Dirt gets into the keyhole of a truck's fuel cap. Behind the lock's face we want a small door that the key opens by itself and that shuts when the key leaves.

Depths run from the inner side of the face, and sideways from the key's mid-plane. The key is 1.9 thick and 6.2 wide and enters through a slot 2.2 × 6.4. The door's recess is 3.0 deep and 8.8 wide; it runs from 1.27 on one side of the mid-plane to 5.2 on the other. A coil spring 2 across, with its axis 1.95 deep, pushes the door from the 5.2 side, and its end rests 2.9 from the mid-plane. It gives about 0.3 N shut and 1.1 N open.

Spray, dust and frost; 30,000 a year.

The key moves inward and the door must move sideways, so the door needs a ramp. I bend it at 45° into the key's path: the tip pushes on it and slides the door aside.

Stainless 304 strip, 0.38 mm thick, is blanked and then bent on a multi-slide. It doesn't rust, and one strip gives ramp, flat and a back leg for the spring.

The door is 8.4 mm wide, which covers the slot's 6.4 mm and leaves 0.2 mm a side in the recess. Its ramp ends 1.15 mm past the mid-plane, just beyond the slot's edge. Pushed back by 2.25 mm, that end stands 1.1 mm on the other side and clears the key's half thickness of 0.95 mm. At 2.7 mm deep it slides freely in the 3.0 mm recess.

The part in CadQuery (millimetres):

```python
"""Shutter. The key's tip pushes its 45 degree ramp aside; z = 0 is the door's front, just behind the lock's face"""

from math import cos, radians, tan
import cadquery as cq

STRIP_T = 0.38
SHUTTER_W = 8.4
SHUTTER_H = 2.7
SHUTTER_TIP = -1.15
SHUTTER_BACK = 2.9
SHUTTER_KNEE = SHUTTER_TIP + SHUTTER_H - STRIP_T * cos(radians(45))


def slope(angle, run):
    return tan(radians(angle)) * run


t, deep, knee = STRIP_T, SHUTTER_H, SHUTTER_KNEE
inner_knee = knee + slope(22.5, t)

shutter = (
    cq.Workplane("XZ")
    .polyline([
        (SHUTTER_TIP, knee - SHUTTER_TIP),
        (knee, 0),
        (SHUTTER_BACK, 0),
        (SHUTTER_BACK, deep),
        (SHUTTER_BACK - t, deep),
        (SHUTTER_BACK - t, t),
        (inner_knee, t),
        (SHUTTER_TIP + t * cos(radians(45)), deep),
    ])
    .close()
    .extrude(SHUTTER_W / 2, both=True)
)

# bends: 2 * t outside, t inside
for x, z, radius in [
    (knee, 0, 2 * t),
    (SHUTTER_BACK, 0, 2 * t),
    (SHUTTER_BACK - t, t, t),
    (inner_knee, t, t),
]:
    shutter = shutter.edges("|Y").edges(cq.selectors.NearestToPointSelector((x, 0, z))).fillet(radius)

result = shutter
```
